A filter drum turns beside a bath, and its mesh has to be washed from inside. Design the pipe that brings the water in; one per machine, two machines a year.

Datum: the drum's axis for height, and the inner face of its closed end for x, which runs toward the bath. The mesh is 460 mm across and covers x = 6 to 175. The drum's open end is a 210 mm round mouth into the bath, whose wall's inner face is at x = 373. The bath's cover has its top at z = 278, with a slot 40 mm wide from x = 399 to 869. The pipe must come out through that slot without opening the drum. A hose brings hot water at 4 bar to a point above the cover. The spray comes from bought flat-fan nozzles with G1/8 threads, 15 mm tall when fitted. Two further parts are welded to the pipe: a 3 mm cap that closes its end in the drum, and a 4 mm plate that is screwed down over the slot and carries it.

One bent tube reaches from the cover, down into the bath and sideways through the drum's mouth. It is 26.9 × 2.6 mm in 304, with a single 50 mm bend. The wall gives a G1/8 thread nearly three turns, so the nozzles screw straight in without bosses.

The level leg lies 40 mm above the axis and ends at x = 11, so that its cap stays 8 mm clear of the drum's end. Three threaded holes, 52 mm apart and centred on the mesh, point upward. The nozzle tips are about 160 mm below the mesh, so fans of ordinary width overlap there.

The upright leg stands at x = 449 and ends 60 mm above the cover for the hose. Withdrawal sets the level leg's length. It is 454 mm over the cap and the bend, inside the 470 mm slot. Moved 400 mm sideways, its end clears the bath's wall, and the whole bar lifts out.

The part in build123d (millimetres):

```python
"""Backwash bar. Reaches into the drum, where three overlapping fans spray up through the whole width of the mesh.

The part's origin is the middle of its upper end, at the brief's x = 449 and 338 mm above the drum's axis. X runs toward the bath, Z up.
"""

import math
from build123d import *

X = (1, 0, 0)
Z = (0, 0, 1)


def at(x=0, y=0, z=0, up=Z, along=None):
    """A place: the piece's z points along `up` and its x along `along`; left out, x is level and y points upward."""
    return Plane((x, y, z), along or ((-up[1], up[0], 0) if up[0] or up[1] else X), up).location


def row(count, pitch, middle=0):
    return [middle + (k - (count - 1) / 2) * pitch for k in range(count)]


G18 = (9.73, 0.907)
LUG_T = 8
DRAG_X, DRAG_WIDTH = -2676, 240  # middle and inside width of the trough that the drum turns in
DRAG_LEFT = DRAG_X - DRAG_WIDTH / 2
TANK_TOP = 1000
DRUM = (2970, 730)
DRUM_WIDTH = 189
DRUM_IN = 43
DRUM_NOZZLES = row(3, 52, DRUM_WIDTH / 2)
DECK_Z = TANK_TOP + LUG_T
BACKWASH = (-2300, DRUM[0], DRUM[1] + 40)
DN20 = (26.9, 2.6)
BACKWASH_RUN = DN20, 50, [(*BACKWASH[:2], DECK_Z + 60), BACKWASH, (DRAG_LEFT + DRUM_IN + 15, *BACKWASH[1:])]


def drilled(blank, holes=(), windows=(), blind=()):
    """Holes (point, direction, diameter, depth) and windows (point, direction, width, height, depth), each centred on its point.
    Blind holes begin at their point and end in the drill's cone."""
    if not (holes or windows or blind):
        return blank
    with BuildPart() as part:
        add(blank)
        for size in sorted({hole[2:] for hole in holes}):
            with Locations(*[at(*hole[0], hole[1]) for hole in holes if hole[2:] == size]):
                Cylinder(size[0] / 2, size[1], mode=Mode.SUBTRACT)
        for size in sorted({window[2:] for window in windows}):
            with Locations(*[at(*window[0], window[1]) for window in windows if window[2:] == size]):
                Box(*size, mode=Mode.SUBTRACT)
        for point, way, d, depth in blind:
            with Locations(at(*point, way)):
                add(turned([(0, 0), (d, 0), (d, depth), (0, depth + 0.3 * d)]), mode=Mode.SUBTRACT)
    return part.part


def turned(profile, holes=(), blind=()):
    """A profile of (diameter, z) revolved about z."""
    with BuildPart() as part:
        with BuildSketch(Plane.XZ):
            Polygon(*[(d / 2, z) for d, z in profile], align=None)
        revolve(axis=Axis.Z)
    return drilled(part.part, holes, blind=blind)


run = BACKWASH_RUN
holes = [((DRAG_LEFT + DRUM_IN + x, BACKWASH[1], BACKWASH[2] + DN20[0] / 2), Z, G18[0], 12) for x in DRUM_NOZZLES]

(d, wall), radius, corners = run
points = [Vector(p) - Vector(corners[0]) for p in corners]
with BuildPart() as part:
    with BuildLine() as path:
        last = points[0]
        for before, corner, after in zip(points, points[1:], points[2:]):
            a, b = (corner - before).normalized(), (after - corner).normalized()
            setback = radius * math.tan(math.radians(a.get_angle(b)) / 2)
            Line(last, corner - a * setback)
            last = corner + b * setback
            TangentArc(corner - a * setback, last, tangent=a)
        Line(last, points[-1])
    with BuildSketch(Plane(points[0], z_dir=points[1])):
        Circle(d / 2)
        if wall:
            Circle(d / 2 - wall, mode=Mode.SUBTRACT)
    sweep(path=path.wire())

result = drilled(part.part, [(tuple(Vector(p) - Vector(corners[0])), *rest) for p, *rest in holes])
```
